This is the upright of a short pedestal under a welding robot. Heights count from the floor, on the robot's vertical axis. Below is a 360 mm square foot plate whose top is at 20 mm; above is a 346 mm square plate whose underside is at 252 mm. The upright joins the two, braced to the lower one by four gussets, and encloses a hanging cable loop: a 37 mm bundle with one leg on the axis and the other 88 mm to one side, and it needs 5 mm of air. The upper plate's cable opening reaches 114 mm from the axis on that side and must open wholly inside. Floor anchors stand at ±150 mm both ways, so keep within 300 mm diameter for the wrench. The robot puts in up to 2.5 kN m of bending from any direction, and 1.8 kN of weight. Spatter and fume must stay out. Yearly need: 60.

Bending can come from any side and the loop has to be shut in, so a round tube does both jobs. The cables set its size. The loop needs 88 + 18.5 + 5 = 111.5 mm of inner radius, and the plate's opening needs 114. Stock tube of 244.5 mm with a 5 mm wall has a 117.25 mm inner radius, which leaves 10.75 mm beside the bundle, and 3.25 mm at the opening's end for the mill's tolerances and for setting up the weld. An 8 mm wall would leave only 0.25 mm there: the mill holds the diameter to 1%, so that wall could stand about 1 mm inside the opening's end.

Strength is then no issue. The section modulus is about 221 cm³, so 2.5 kN m gives 11 MPa. The wall also takes a full weld to the 20 mm foot without distorting much.

The length is 232 mm, the gap between the plates. S235 tube is sawn square at both ends, welded all round to both plates to keep fume out, and painted with the pedestal. It needs no machining, because the upper plate's seat can be milled after welding.

The model, in build123d:

```python
"""Pedestal tube, drawn upright from its lower end: z = 0 here is 20 mm above the floor."""

from build123d import *

PEDESTAL_H = 275
PEDESTAL_T = 20
PEDESTAL_D = 244.5  # a stock size
PEDESTAL_WALL = 5  # keeps the tube clear of the upper plate's opening
PEDESTAL_TOP_T = 23


def outline(points):
    """A sketch through corners (x, y), or (x, y, radius) where they are rounded."""
    face = Face(Wire.make_polygon([p[:2] for p in points]))
    for x, y, radius in (p for p in points if len(p) > 2):
        face = face.fillet_2d(radius, [face.vertices().sort_by_distance((x, y, 0))[0]])
    return face if face.normal_at().Z > 0 else -face


def profile(points):
    """A half section through (radius, z), to revolve about Z."""
    return Plane.XZ * outline(points)


def turned(points):
    return Solid.revolve(profile(points), 360, Axis.Z)


def tube(d, bore, z0, z1):
    return turned([(bore / 2, z0), (d / 2, z0), (d / 2, z1), (bore / 2, z1)])


d = PEDESTAL_D
bore = PEDESTAL_D - 2 * PEDESTAL_WALL
z0 = 0
z1 = PEDESTAL_H - PEDESTAL_T - PEDESTAL_TOP_T

with BuildPart() as plain:
    add(tube(d, bore, z0, z1))

result = plain.part
```
